An upright 6 mm rod reduces the hand's movement in our wire bonder. It swings about a ball near its foot, and this part holds that ball's socket on the cast base. Any play here shows up almost in full at the work.

All heights are from the ball's centre. The socket is a ring 16 mm across and 5 mm high, centred on the ball. The base offers two bosses, 10 mm across with M4 threads, at y ±24 and 4 mm below the centre. The rod tilts 32.5° any way and ends 5.5 mm below the centre, where a cable leaves it. A 3 mm key screw stands out of the ball toward -y, to 10 mm from the centre. It tilts with the rod and turns about 9° either way.

A moving plate passes 9 mm above, and the base's floor lies 19 mm below. The side load is 1.7 N. Quantity: 300 a year, for dry indoor use.

The load is tiny, so clearances for the rod and its key decide the shape. The bridge is a flat bar of 6061, 22 x 60 x 6.5 mm, milled and anodised, with a 4.5 mm screw hole over each boss.

The socket is bonded into a 16.03 mm bore, 5 mm deep, which leaves 0.03 mm for the adhesive and no play once it has set. It rests on a 1.5 mm lip with a 14 mm opening. The foot of the tilted rod reaches 5.5 x sin 32.5° + 3 x cos 32.5° = 5.5 mm from the axis, inside the lip's 7 mm.

A pocket 6.6 mm wide gives the key room. Turned by 9°, the key's end reaches 10 x sin 9° + 1.5 x cos 9° = 3.05 mm to the side, against 3.3 mm. Tilting swings it 10 x sin 32.5° = 5.4 mm up and down, past both faces, so the pocket is cut right through.

Beside the bore 3 mm of metal remains, ample for 1.7 N.

The part in FreeCAD (millimetres):

```python
"""Fulcrum bridge. The origin lies in its top face, 2.5 mm above the ball's centre."""

import FreeCAD as App
import Part
from FreeCAD import Vector

Z = Vector(0, 0, 1)

CLEAR = {2: 2.4, 3: 3.4, 4: 4.5, 5: 5.5, 6: 6.6, 8: 9}
BONDED = 0.03
SWIVEL_D = 16
SWIVEL_W = 5
SWIVEL_LIP = 14
KEY_ROOM = 6.6
BRIDGE_T = 6.5
BRIDGE_SCREWS = [(0, -24), (0, 24)]


def seats_for(d, depth, lip, through):
    """Bored seats with a lead-in."""
    profile = Part.makePolygon([
        Vector(0, 0, -through),
        Vector(0, -lip / 2, -through),
        Vector(0, -lip / 2, -depth),
        Vector(0, -d / 2, -depth),
        Vector(0, -d / 2, -0.3),
        Vector(0, -(d + 0.6) / 2, 0),
        Vector(0, 0, 0),
        Vector(0, 0, -through),
    ])
    return Part.Face(profile).revolve(Vector(0, 0, 0), Z, 360)


def slot(length, width, z0, z1):
    r = width / 2
    a = Vector(r, 0, z0)
    b = Vector(-r, 0, z0)
    c = Vector(-r, -length, z0)
    d = Vector(r, -length, z0)
    end = Part.Arc(c, Vector(0, -length - r, z0), d)
    wire = Part.Wire([
        Part.makeLine(a, b),
        Part.makeLine(b, c),
        end.toShape(),
        Part.makeLine(d, a),
    ])
    return Part.Face(wire).extrude(Vector(0, 0, z1 - z0))


KEY_POCKET = slot(10, KEY_ROOM, -BRIDGE_T, 0)

bridge = Part.makeBox(22, 60, BRIDGE_T, Vector(-11, -30, -BRIDGE_T))
corners = [e for e in bridge.Edges if e.BoundBox.ZLength > BRIDGE_T / 2]
bridge = bridge.makeFillet(5, corners)

bridge = bridge.cut(seats_for(SWIVEL_D + BONDED, SWIVEL_W, SWIVEL_LIP, BRIDGE_T))
bridge = bridge.cut(KEY_POCKET)
for x, y in BRIDGE_SCREWS:
    bridge = bridge.cut(Part.makeCylinder(CLEAR[4] / 2, BRIDGE_T, Vector(x, y, -BRIDGE_T)))

result = bridge.removeSplitter()
Part.show(result)
```
